A drone's hollow arm is open below and needs closing over its wires. Measure x from the hinge toward the motor, y to the left seen that way, z up from the root's underside, in mm. The opening is 9 wide at x 8, 6.2 along the beam, and ends in a round of radius 10 about the motor's axis at x 102. The arm's lower edge lies at z 0 up to x 17, falls to −1.4 at x 21 and steps to −2.2 at x 94.8. Bosses for 1.7 countersunk screws, heads 3 across, stand at (29, −0.3), (76, −0.3) and (102.9, ±7.5); their height can be matched to this part. A lamp's lens, 4.6 across, looks down at x 98.4 and is bonded here with its board. The hinge's barrel has a radius of 5. Knocks and rotor wash are the only loads. 50,000 a year.

I close the whole channel with one strip from root to motor, so there is no joint for wires to catch in. It is moulded in PA6-GF30, which stays stiff in a strip only 5.8 mm wide.

The thickness is 1.3 mm throughout, measured upright; square to the short slope of the step near x 94.8 it is 1.1 mm, and no screw sits there. The 1.3 mm is enough to sink a 0.85 mm screw head flush and leave material under it. The underside follows the arm's lower edge down both steps, so the two read as one surface. The outline stays 0.2 mm inside the opening all round, which lets it drop in without fitting.

It starts at x 8, 3 mm clear of the hinge's barrel. At the other end it widens into a round cap under the motor, with two screws across it and a 4.7 mm hole for the lens. The cap's flat inside gives the lens its bonding face. Two halves of a mould form everything, since all holes run straight up.

CAD program (CadQuery, mm):

```python
"""Rear left cover."""

from math import cos, radians, sin
import cadquery as cq

CLEAR_D = 1.9
SUNK_D, SUNK_H = 3.0, 0.85  # head of a countersunk screw
SIDES = (1, -1)

LENGTH = 102
HALF = 4.2  # half the beam's width
DRUM = 7.9  # radius of the root
FLARE = radians(18)  # of the flanks, from the root to the beam
BOTTOM = -1.4
SEAT = -2.2  # underside of the motor seat
SCREWS = ((29, -0.3), (76, -0.3))
ARM_WALL = 1.1
COVER_T = 1.3
COVER_X = 8
SEAT_R = 11.1
CAP_SCREWS = [(0.9, s * 7.5) for s in SIDES]
LENS_X = -3.6
LENS_D = 4.6


def sunk(x, y, z):
    """The hole for a countersunk screw whose head is flush with z."""
    cone = SUNK_H - 0.2
    profile = [
        (0, 0),
        (SUNK_D / 2 + 0.05, 0),
        (SUNK_D / 2 + 0.05, 0.2),
        (SUNK_D / 2, 0.2),
        (SUNK_D / 2 - (cone - 0.2), cone),
        (CLEAR_D / 2, cone),
        (CLEAR_D / 2, COVER_T),
        (0, COVER_T),
    ]
    return cq.Workplane("XZ").polyline(profile).close().revolve(360, (0, 0), (0, 1)).translate((x, y, z))


# The outline lies inside the arm's wall
inset = ARM_WALL + 0.2
half, drum, seat_r = HALF - inset, DRUM - inset, SEAT_R - inset
blend = radians(30)
root = (drum - COVER_X * sin(FLARE)) / cos(FLARE)
waist = (drum - half * cos(FLARE)) / sin(FLARE)
neck = LENGTH - (seat_r - half * cos(blend)) / sin(blend)
shoulder = (LENGTH - seat_r * sin(blend), seat_r * cos(blend))

plan = (
    cq.Workplane("XY", origin=(0, 0, -6))
    .moveTo(COVER_X, -root)
    .lineTo(waist, -half)
    .lineTo(neck, -half)
    .lineTo(shoulder[0], -shoulder[1])
    .threePointArc((LENGTH + seat_r, 0), shoulder)
    .lineTo(neck, half)
    .lineTo(waist, half)
    .lineTo(COVER_X, root)
    .close()
    .extrude(9)
)
for x, radius in ((waist, 8), (neck, 9)):
    plan = plan.edges(cq.selectors.BoxSelector((x - 0.5, -5, -6), (x + 0.5, 5, 3))).fillet(radius + inset)

# The arm's lower edge steps down to the seat
underside = [
    (0, 0),
    (17, 0),
    (21, BOTTOM),
    (LENGTH - 8.4, BOTTOM),
    (LENGTH - 7.2, SEAT),
    (130, SEAT),
]
band = (
    cq.Workplane("XZ")
    .polyline(underside + [(x, z + COVER_T) for x, z in reversed(underside)])
    .close()
    .extrude(20, both=True)
)
cover = plan.intersect(band)

for x, y in SCREWS:
    cover = cover.cut(sunk(x, y, BOTTOM))
for x, y in CAP_SCREWS:
    cover = cover.cut(sunk(LENGTH + x, y, SEAT))

lens = cq.Workplane("XY", origin=(LENGTH + LENS_X, 0, SEAT)).circle((LENS_D + 0.1) / 2).extrude(COVER_T)
result = cover.cut(lens)
```
